- One of two levers that a rowing machine's user pulls, 2,000 a year.
- Datum: the pivot axis and the machine's mid-plane.
- Foot: fixed to a 60 mm diameter steel hub on the pivot axis, centred about 100 mm from the mid-plane.
- Top: a swivelling sleeve 500 mm above the pivot, its axis parallel to the mid-plane and 74 mm from it. Its bushes have a 54.5 mm bore, cover 455 to 545 mm, and slide on from the top.
- A 12 mm pin crosses at 500 mm, front to back, and stops the sleeve. The sleeve pushes it 33 mm from the lever's axis.
- A 10 mm tie rod with M6 threaded ends joins the levers at 566 mm. Its end bears inside the outer wall.
- Load: 340 N across the lever at the sleeve, and an estimated 140 N·m of twist through the pin.

The bushes call for a 54 mm round outside. With a 3 mm wall, bending just above the hub is 340 N x 0.47 m = 160 N·m, or 28 MPa, which is little. The stop pin decides the steel: 140 N·m at 33 mm is 4.2 kN, and the near wall takes about 4.9 kN on 12 x 3 mm, or 135 MPa at every hard pull. In S355 that is under 40% of yield; in S235 it would be 57%.

Hub and sleeve are 26 mm out of line, so the tube has one 6° bend of 160 mm radius, centred about 250 mm up. Everything above it is straight, so the bushes slide down freely, and the tube runs on to 608 mm.

It is draw bent first and milled afterwards, so no hole is distorted. The foot is coped to the hub. At 566 mm the inner wall has a 10.5 mm hole for the tie rod and the outer wall only 6.6 mm for its screw.

CAD program (CadQuery, mm):

```python
"""Lever."""

from math import radians, tan
import cadquery as cq

WALL = 3
LEVER = 54
HUB_D = 60
LEVER_FOOT_X, LEVER_X, LEVER_KINK, LEVER_BEND_R, LEVER_START, LEVER_L = 100, 74, 6, 160, 16, 608
REACH, TIE_Z, TIE_D = 500, 566, 10
SWIVEL_PIN = (12, 70)  # the swivel's stop: it takes the pull's moment about the lever at every stroke

LEVER_KNEE = cq.Vector(LEVER_X, 0, (LEVER_FOOT_X - LEVER_X) / tan(radians(LEVER_KINK)))
LEVER_WAY = (LEVER_KNEE - cq.Vector(LEVER_FOOT_X, 0, 0)).normalized()
LEVER_FOOT = LEVER_WAY * LEVER_START + cq.Vector(LEVER_FOOT_X, 0, 0)

# the bend begins and ends this far from the knee
bend = LEVER_BEND_R * tan(radians(LEVER_KINK / 2))
bend_start = LEVER_KNEE - LEVER_WAY * bend

path = (
    cq.Workplane("XZ")
    .moveTo(LEVER_FOOT.x, LEVER_FOOT.z)
    .lineTo(bend_start.x, bend_start.z)
    .tangentArcPoint((LEVER_X, LEVER_KNEE.z + bend), relative=False)
    .lineTo(LEVER_X, LEVER_L)
    .wire()
)
tube = (
    cq.Workplane(cq.Plane(origin=LEVER_FOOT, xDir=(0, 1, 0), normal=LEVER_WAY))
    .circle(LEVER / 2)
    .circle(LEVER / 2 - WALL)
    .sweep(path)
)

hub = cq.Workplane("YZ").circle(HUB_D / 2).extrude(200, both=True)
tie = cq.Workplane("YZ", origin=(0, 0, TIE_Z))
tie_hole = tie.circle((TIE_D + 0.5) / 2).extrude(LEVER_X)
screw_hole = tie.circle(6.6 / 2).extrude(200)
# for the swivel's stop pin
pin_hole = (
    cq.Workplane("XZ", origin=(LEVER_X, 0, REACH))
    .circle(SWIVEL_PIN[0] / 2)
    .extrude(200, both=True)
)

result = tube.cut(hub).cut(tie_hole).cut(screw_hole).cut(pin_hole)
```
